Where a robot's forearm leaves its elbow housing, a lip seal sits flush in the housing's front face. Something must keep it there and finish the joint neatly.

Distances are forward from that face. The face is 142 mm across, with twelve M3 threads on a 132 circle, the first 15° from the horizontal. The seal is 120 mm in outside diameter and its shaft 105. The forearm's flange, 117 mm across, turns from 6 mm onward, and nothing may stand beyond that plane. The flange carries a slot 6 mm wide for a setting gauge; your piece needs its partner at 90°, so that one flat gauge drops into both.

Expect welding dust and spatter, and only light load. 400 a year.

A plain ring, 142 mm outside and 6 thick, fills the room between the housing's face and the turning flange. Its 119 mm hole is 0.5 mm smaller in radius than the seal's seat, so the seal can't walk out, yet it clears the 117 mm flange by 1 mm all round.

The M3 heads are sunk 3 mm and end flush, since nothing may stand proud; 3 mm of metal stay under them. The gauge slot is 6 mm wide and also 3 deep. At 90° it falls midway between two screws.

With so little load, 6061 aluminium is enough and weighs about 72 g. The ring is turned from tube, which wastes less than bar with so large a hole. Screw holes and slot follow on the mill, then paint.

The model, in FreeCAD:

```python
"""Front ring."""

import FreeCAD as App
import Part
from FreeCAD import Vector
from math import cos, radians, sin

M3_CLEAR = 3.4
MARK_W = 6  # zero marks: each joint has a slot on both of its links, and a gauge plate drops into the pair


def ring(z, circle, count, start=0):
    angles = [radians(start + 360 * k / count) for k in range(count)]
    return [Vector(circle / 2 * cos(a), circle / 2 * sin(a), z) for a in angles]


def zero_mark(top, start, end, depth):
    """A slot along y, cut down from the top face and open at both ends."""
    return Part.makeBox(MARK_W, end - start, depth + 1, Vector(-MARK_W / 2, start, top - depth))


def turn(profile):
    """Revolves (radius, height) points about z."""
    points = [Vector(r, 0, z) for r, z in profile]
    face = Part.Face(Part.makePolygon(points + points[:1]))
    return face.revolve(Vector(0, 0, 0), Vector(0, 0, 1), 360)


BARREL_REAR, BARREL_FRONT, BARREL_R = -10, 182, 83
BARREL = [(58, BARREL_REAR), (BARREL_R, 58), (BARREL_R, 130), (71, BARREL_FRONT)]
ROLL_SEAL = (105, 120)
RING_T, RING_CIRCLE, RING_SCREWS, RING_GRIP = 6, 132, 12, 3


def collar(inner, outer, low, high, edge=0.5):
    """Outside and inside profiles of a plain ring with lead-ins."""
    a, b = inner / 2, outer / 2
    return [(b - edge, low), (b, low + edge), (b, high - edge), (b - edge, high)], [(a, low), (a, high - edge), (a + edge, high)]


RING_OUTSIDE, RING_INSIDE = collar(ROLL_SEAL[1] - 1, 2 * BARREL[-1][0], 0, RING_T)
RING_HOLES = [Part.makeCylinder(6 / 2, RING_T - RING_GRIP + 1, p) for p in ring(RING_GRIP, RING_CIRCLE, RING_SCREWS, 15)]
RING_HOLES += [Part.makeCylinder(M3_CLEAR / 2, RING_T + 2, p) for p in ring(-1, RING_CIRCLE, RING_SCREWS, 15)]
RING_MARK = zero_mark(RING_T, ROLL_SEAL[1] / 2 - 5, BARREL[-1][0] + 5, RING_T - RING_GRIP)

front = turn([*RING_OUTSIDE, *RING_INSIDE[::-1]])
front = front.cut([*RING_HOLES, RING_MARK])

result = front
Part.show(result)
```
